This part gives a toy's drive roller its grip on smooth tables, and 60,000 are needed a year. It surrounds an ABS drum 9.2 mm across, between flanges 10.2 mm across and 21.7 mm apart; measured from the same axis, the window's walls stand 5.9 mm away on either side, and bearing housings beside the roller reach 4.4 mm toward the table. It carries 50 N when a hand leans on the toy, and must not creep round the drum under a push of 6 N.

Grip calls for a soft material, and a loose sleeve could creep, so TPE is moulded straight onto the drum. The bond covers π × 9.2 × 21.7 = 627 mm², and 6 N at the tread's surface comes to 6 × 5.5 / 4.6 = 7.2 N at the drum, which shears it by only 0.011 MPa.

The outside diameter is the free choice. At 11 mm the tread is 0.9 mm thick and stands 0.4 mm above the flanges, so rubber and not hard plastic meets the table. It keeps the bearing housings 1.1 mm off the table, and still leaves 0.4 mm to the window's wall on each side.

It fills the whole length between the flanges, which back its ends. Its outer edges are rounded to 0.3 mm. The surface is plain.

The part in CadQuery (millimetres):

```python
"""Tread."""

import cadquery as cq

LEAD = 0.3  # radius of the outer edges
ROLLER_D = 11
WINDOW_X = (-14.4, 10.5)
END_FLOAT = 0.4
FLANGE_L = 1.2
TREAD_T = 0.9
THRUST = 0.2
ROLLER_L = WINDOW_X[1] - WINDOW_X[0] - END_FLOAT

tread = (
    cq.Workplane("XY")
    .cylinder(ROLLER_L - 2 * (THRUST + FLANGE_L), ROLLER_D / 2)
    .edges("%CIRCLE")
    .fillet(LEAD)
    .faces(">Z")
    .workplane(origin=(0, 0, 0))
    .hole(ROLLER_D - 2 * TREAD_T)
)

result = tread
```
